A trailing wheel runs in a fork on an M16 bolt, and something must keep its hub in the middle. The fork's cheeks are 105 mm apart inside; the hub measures 75 mm over the inner rings of its bearings and sits centred, which leaves 15 mm on each side. Each inner ring has a 16 mm bore, is 21 mm across and stands 1 mm proud of the rest of the hub. The bolt's nut pulls cheeks, rings and this part together with up to 10 kN, while the wheel turns freely. The joint sits 130 mm above the soil in mud and water. Yearly need: twenty.

A short sleeve on each side fills the gap, so the nut can draw the fork tight without bending the cheeks in. Its length is the gap itself, 15 mm.

The bore of 16.5 mm slips over the bolt. The outside is 25 mm, wider than the inner ring, to spread the load on the cheek; because the ring stands 1 mm proud, the sleeve still clears the turning hub. The smallest contact is on the ring, from 16.5 to 21 mm, or 132 mm². At 10 kN that is 76 MPa, well within what 304 stainless takes.

I choose stainless because mud and water sit here, and rust would seize the sleeve on the bolt. It is turned from bar, with the outer edges chamfered 0.5 mm.

CAD program (build123d, mm):

```python
"""Wheel spacer."""

from build123d import *

PNEUMATIC_WHEEL_HUB = 75  # hub length over the bearings' inner rings
PNEUMATIC_WHEEL_BORE = 16  # bearings' bore, for the axle
CASTOR_HUB = PNEUMATIC_WHEEL_HUB
CASTOR_BORE = PNEUMATIC_WHEEL_BORE
FORK_IN = 105
WHEEL_SPACER_D, WHEEL_SPACER_L = 25, (FORK_IN - CASTOR_HUB) / 2
EDGE = 0.5  # lead-in and edge break


def outline(points, plane=Plane.XY, radius=0):
    """A polygon; a third number in a point is that corner's own radius."""
    flat = [p[:2] for p in points]
    turning = sum(a[0] * b[1] - a[1] * b[0] for a, b in zip(flat, flat[1:] + flat[:1]))
    with BuildSketch(plane) as shape:
        Polygon(*(flat if turning > 0 else flat[::-1]), align=None)
        for p in points:
            if r := p[2] if len(p) > 2 else radius:
                fillet(shape.vertices().sort_by_distance((*p[:2], 0))[0], r)
    return shape.sketch


def turned(profile):
    """Half section about z, as (diameter, z)."""
    return outline([(p[0] / 2, *p[1:]) for p in profile], Plane.XZ)


def stepped(start, *steps):
    """A shaft's outside from (diameter, end) steps; each step up or down has its lead-in."""
    points, before = [], 0
    for k, (d, end) in enumerate(steps):
        after = steps[k + 1][0] if k + 1 < len(steps) else 0
        points += [(d - 2 * EDGE, start), (d, start + EDGE)] if d > before else [(d, start)]
        points += [(d, end - EDGE), (max(d - 2 * EDGE, after), end)] if d > after else [(d, end)]
        start, before = end, d
    return list(dict.fromkeys(points))


WHEEL_SPACER = (WHEEL_SPACER_D, CASTOR_BORE + 0.5, WHEEL_SPACER_L)


def spacer(outside, bore, length):
    with BuildPart() as ring:
        revolve(turned([(bore, 0), *stepped(0, (outside, length)), (bore, length)]), Axis.Z)
    return ring.part


result = spacer(*WHEEL_SPACER)
```
